Two hoops of 30 mm square tube form a truck's tower, and this plate closes them at the top. Datum: the front hoop's centreline, x rearward, y from the middle, mm. The rear hoop is at x 401. The hoops' tops are straight to y ±315.

A 21 kg screen stands on the plate, held by M8 screws at (296, ±70) and (296, ±190). Its cables pass at (238, 200), through a 24 mm hole. People may push it with 200 N, 550 above the plate.

The plastic hood lies on top and is held by M6 screws at (288, ±260) and (373, ±260). The motor cables hang from a strap with one M6 screw at (83, 29).

Once the hood is on, nobody can get a hand underneath. 150 a year.

The screen's and the hood's screws have to go in from above with no nut below, so the plate carries the threads itself. At 8 mm it gives an M8 screw a full diameter of thread. It is S235, laser-cut and tapped in a jig, and welded to the hoops.

It measures 397 x 580 mm. The front edge laps 6 mm onto its tube and the rear edge 20 mm, which leaves a strip of each tube bare for the weld. The width stays within the straight part of the hoops.

A 90 x 460 mm opening lies between the strap's screw and the screen. The two 60 mm strips beside it are the weakest place: the push of 200 N and the screen's weight bend them to about 50 MPa.

CAD program (FreeCAD, mm):

```python
"""Roof plate. Here x = 0 lies 1218 behind the front hoop's centreline; the underside is z = 0."""

import FreeCAD as App
import Part
from FreeCAD import Vector

BOTH = (-1, 1)


def pairs(*spots):
    """Each spot and its mirror image across the truck's middle."""
    return [(x, side * y) for x, y in spots for side in BOTH]


WAY_D = 24
BUNDLE_D = 30
STRAP_HEAD = (11.8, 12.8, 7.6)
STRAP_EYE = 6.4
STRAP_REACH = BUNDLE_D / 2 + STRAP_HEAD[2] + STRAP_EYE
HOOD_SCREWS = pairs((-930, 260), (-845, 260))
HOOP_X = (-1218, -817)
ROOF_T = 8
LOOM_X = -1135
SCREEN_X = -960
SCREEN_BOLTS = pairs((SCREEN_X + 38, 70), (SCREEN_X + 38, 190))
SCREEN_WAY = (SCREEN_X - 20, 200)


def rounded_plate(x0, x1, half_width, r):
    """A plate of the roof's thickness from x0 to x1, the same on both sides of the X axis, with corners of radius r."""
    box = Part.makeBox(x1 - x0, 2 * half_width, ROOF_T, Vector(x0, -half_width, 0))
    return box.makeFillet(r, [e for e in box.Edges if e.BoundBox.ZLength > ROOF_T / 2])


def drill(d, places):
    """The cutters for through holes of diameter d."""
    return [Part.makeCylinder(d / 2, ROOF_T + 2, Vector(x, y, -1)) for x, y in places]


roof = rounded_plate(HOOP_X[0] + 9, HOOP_X[1] + 5, 290, 10)
roof = roof.cut(rounded_plate(-1065 - 90 / 2, -1065 + 90 / 2, 460 / 2, 30))

holes = drill(8, SCREEN_BOLTS)
holes += drill(6, HOOD_SCREWS + [(LOOM_X, STRAP_REACH)])
holes += drill(WAY_D, [SCREEN_WAY])
roof = roof.cut(Part.makeCompound(holes))

result = roof
Part.show(result)
```
